- Background: a refrigerant pressure switch hangs on the outer back wall of a closed 480 V box. It has threads only in its own back, so screws put straight through the wall would have to be undone from inside the live box. This piece lets the switch come off from outside.
- Datum: midway between the switch's two M4 threads, which are 25 mm apart on a level line.
- The switch's body is 64 mm wide and reaches 39 mm above and below the datum; two adjusting screws reach 44 mm up. It weighs 0.33 kg.
- The wall has M4 nuts 49 mm above the datum, 18 mm to either side. Behind the switch's threads it has 10 mm holes.
- Damp air in a machine bay.
- 1200 a year, one for each switch.

A flat plate between switch and wall does it. The switch is screwed to the plate first, from behind. The heads of those screws then sink into the wall's 10 mm holes, so the plate lies flat. Two more screws, 49 mm up, hold the plate to the wall. They stand 10 mm above the switch's body, where a screwdriver reaches them from the front.

The plate is 52 × 72 mm with 4 mm corners, narrower than the switch. It reaches from 14 mm below the datum to 58 mm above, which leaves 9 mm beyond the upper holes. All four holes are 4.5 mm.

Galvanised sheet of 2 mm needs no paint in damp air. The switch's 3.2 N is a trifle for it; the thickness gives the screws a firm seat. Laser cutting is the only step.

The model, in OpenSCAD:

```openscad
// Switch bracket. The origin lies midway between the switch's two threads, on its back; y is up, and z points away from the wall.

$fn = 96;

eps = 0.01;
CLEAR_4 = 4.5;
FRAME_T = 2;
SWITCH_HOLES = 25;
BRACKET = [52, 72];
BRACKET_HOLES = [[-18, 49], [18, 49]];

module drill(points, d, depth) {
    for (point = points)
        translate([point.x, point.y, -depth - eps])
            cylinder(d = d, h = depth + 2 * eps);
}

// A rounded rectangle, extruded along z.
module pad(width, height, radius, start, depth, centre = [0, 0]) {
    translate([centre.x, centre.y, start])
        linear_extrude(depth)
            offset(r = radius)
                square([width - 2 * radius, height - 2 * radius], center = true);
}

module bracket() {
    difference() {
        pad(BRACKET.x, BRACKET.y, 4, -FRAME_T, FRAME_T, [0, BRACKET.y / 2 - 14]);
        drill(concat(BRACKET_HOLES, [for (side = [1, -1]) [side * SWITCH_HOLES / 2, 0]]),
              CLEAR_4, FRAME_T);
    }
}

bracket();
```
